Two half-height refrigerator doors hang one above the other, and this rail closes the frame between them. Both doors press a magnetic gasket on it.

Take the centre of its front face as datum. The rail spans from the edge of the middle post at x = -276.25 mm to the edge of the right jamb at x = +276.25 mm; both have edges folded back 15 mm. The magnets sit in pockets 11.2 mm wide, whose centre lines lie 39 mm above and below the middle. Insulating foam is poured behind. Plastic edge strips lap 3 mm over the face along the long edges and catch 15 mm behind it; they also cover a heater wire. The openings above and below should stay as high as possible.

No lock or hinge sits here, so it sees only closing doors, wet cloths and humid kitchen air. Yearly need: 1,200.

This rail is mainly a sealing face, so the material follows from the magnet: stainless 430, which is magnetic and stands washing. At 0.8 mm it is stiff enough once foam backs it, since no hinge or lock loads it.

The height is 116 mm. Each magnet pocket's outer edge lies 44.6 mm from the middle, which leaves 13.4 mm of steel beyond it: 3 mm for the edge strip's lap, the rest for door sag and gasket tolerance. More height would only take from the openings.

The length is the full 552.5 mm between post and jamb. All four edges fold back 15 mm. The long flanges carry the edge strips, and the short ones lie against the folded edges of post and jamb, where they are welded.

It is laser cut and folded on a press brake. The flanges stop short of the corners, so no corner needs forming. There are no holes.

The model, in CadQuery:

```python
"""Cross rail, lying on its front face: its height runs along y, and z points to the rear."""

import cadquery as cq

WIDTH = 1397
SEAM = 15
SKIN = 0.8
FRAME = 66  # face of jambs, header and sill
MULLION, RAIL = 160, 116
HALF_W = WIDTH / 2
JAMB_X = HALF_W - FRAME
OPEN_W = JAMB_X - MULLION / 2


def folded(w, height, t, length):
    """A sheet with two edges bent up, on z = 0 and centred in x and y; its inside radius is one thickness."""
    inside = (
        cq.Workplane("XY", origin=(0, 0, t))
        .box(w - 2 * t, length, height - t, centered=(True, True, False))
        .edges("|Y and <Z")
        .fillet(t)
    )
    return (
        cq.Workplane("XY")
        .box(w, length, height, centered=(True, True, False))
        .edges("|Y and <Z")
        .fillet(2 * t)
        .cut(inside)
    )


def tray(w, h, t, height):
    """A sheet with four flanges and relieved corners."""
    sides = folded(w, height, t, h - 5 * t)
    ends = folded(h, height, t, w - 5 * t).rotate((0, 0, 0), (0, 0, 1), 90)
    return sides.union(ends)


def make_cross_rail():
    return tray(OPEN_W, RAIL, SKIN, SEAM)


result = make_cross_rail()
```
